A laboratory tube furnace stands on a wheeled base, whose frame has two long steel rails. This part ties them together and carries two of the furnace's four posts.

- The rails are 30 mm high, and their inner faces are 590 mm apart.
- A thin floor sheet lies on rails and part alike, so their tops must be level.
- The posts are 30 mm square and stand 190 mm to either side of the part's middle.
- Worst load: 510 N down on the rear post alone, when someone pushes the open lid back.
- Covers under the floor leave 19 mm to the left of the part's centre line and 49 mm to the right.
- A second piece, 500 mm to the left, carries only the floor under the electrics. One design should serve both places.
- Dry indoor air; 80 pieces a year.

The part is a short beam between two rails, with a post standing near either end. I saw it square from 30 mm S235 tube with a 2 mm wall, 590 mm long, and weld it in. It is then painted with the frame.

The 30 mm height brings its top level with the rails, so the floor lies flat. The same width gives each post a full seat, and keeps the tube 4 mm clear of the nearest floor cover.

The rear post stands 105 mm from the rail. With the ends taken as hinged, the moment is 510 N × 105 × 485 / 590 = 44 N m. Over a section modulus of about 1,870 mm³ that is 24 MPa, a tenth of the steel's yield. The welded ends lower it further.

There are no holes, so the piece fits either way round and in both places.

The model, in CadQuery:

```python
"""Base cross rail."""

import cadquery as cq

BASE_D = 650
RAIL, RAIL_WALL = 30, 2

length = BASE_D - 2 * RAIL
w = RAIL
h = RAIL
t = RAIL_WALL

outer = (
    cq.Workplane("YZ", origin=(0, 0, h / 2))
    .rect(w, h)
    .extrude(length / 2, both=True)
    .edges("|X")
    .fillet(1.5 * t)
)
bore = (
    cq.Workplane("YZ", origin=(0, 0, h / 2))
    .rect(w - 2 * t, h - 2 * t)
    .extrude(length / 2, both=True)
    .edges("|X")
    .fillet(0.5 * t)
)

result = outer.cut(bore)
```
